Three of these carry mains current through a nylon wall in a fan motor, from the motor's own leads to a cable that an electrician can change.

Take the wall's outer face as datum. The nylon is moulded round the lug and holds it for the first 3 mm inward, in a pad 6.4 x 2.6 mm across. Outside, an insulated flag receptacle for a DIN 46244 tab, 2.8 x 0.8 mm, 7 mm long with a detent hole, is pushed on and pulled off by hand. A cover lies 8.2 mm out. Inside, one stranded AWG24 lead is soldered on. The winding's paper lies 9.5 mm in, and the lug must stay clear of it.

Current is 90 W / 230 V = 0.39 A, behind a 2 A fuse. A clamp takes any pull on the cable. Volume is 150,000 a year.

The receptacle fixes the outer end: a tab 2.8 mm wide and 7 mm long, with a 1.2 mm detent hole. It also fixes the thickness, so the whole lug is blanked from 0.8 mm C260 brass strip. Brass conducts well and takes solder, and tinning keeps it solderable. At the hole, 1.6 x 0.8 mm of metal is left, so even the fuse's 2 A means only 1.6 A/mm².

Plugs are pushed and pulled by hand, and a straight strip could slide in the nylon. A shoulder 4.6 mm wide and 1.2 mm long therefore sits in the middle of the 3 mm grip, with 0.9 mm of nylon before and behind it.

The foot runs 3.5 mm beyond the nylon and ends 3 mm short of the winding's paper. Its 1.2 mm eye lets the lead be hooked in before soldering. Both holes are wider than the strip is thick, so they can be punched. Corners are rounded to 0.4 mm.

The part in FreeCAD (millimetres):

```python
"""Contact lug."""

import FreeCAD as App
import Part
from FreeCAD import Vector

LUG_T = 0.8
LUG_CORNER = 0.4
TAB_W, TAB_L, TAB_HOLE_D, TAB_HOLE_AT = 2.8, 7, 1.2, 1.6  # DIN 46244 tab 2.8 x 0.8, with its detent hole
LUG_SHOULDER_W, LUG_SHOULDER_L, LUG_ROOT_L, LUG_FOOT_L = 4.6, 1.2, 3, 3.5
LUG_END, LUG_SHOULDER_AT = -LUG_ROOT_L - LUG_FOOT_L, -(LUG_ROOT_L + LUG_SHOULDER_L) / 2
LUG_SIDE = [(TAB_W / 2, LUG_END), (TAB_W / 2, LUG_SHOULDER_AT), (LUG_SHOULDER_W / 2, LUG_SHOULDER_AT),
            (LUG_SHOULDER_W / 2, LUG_SHOULDER_AT + LUG_SHOULDER_L), (TAB_W / 2, LUG_SHOULDER_AT + LUG_SHOULDER_L),
            (TAB_W / 2, TAB_L - 0.6), (TAB_W / 2 - 0.5, TAB_L)]
LUG_OUTLINE = [(-x, y) for x, y in LUG_SIDE[::-1]] + LUG_SIDE
LUG_HOLES = [(0, TAB_L - TAB_HOLE_AT), (0, LUG_END + TAB_HOLE_AT)]


def make_contact_lug():
    """A solder foot with an eye for the lead, a shoulder that locks it in the nylon wall both ways, and from y = 0 the tab."""
    points = [Vector(x, y, 0) for x, y in LUG_OUTLINE]
    outline = Part.Face(Part.makePolygon(points + points[:1]))
    lug = outline.extrude(Vector(0, 0, LUG_T))
    corners = [e for e in lug.Edges if abs(e.CenterOfMass.z - LUG_T / 2) < 1e-6]
    lug = lug.makeFillet(LUG_CORNER, corners)
    holes = [Part.makeCylinder(TAB_HOLE_D / 2, LUG_T, Vector(x, y, 0)) for x, y in LUG_HOLES]
    return lug.cut(holes)


result = make_contact_lug()
Part.show(result)
```
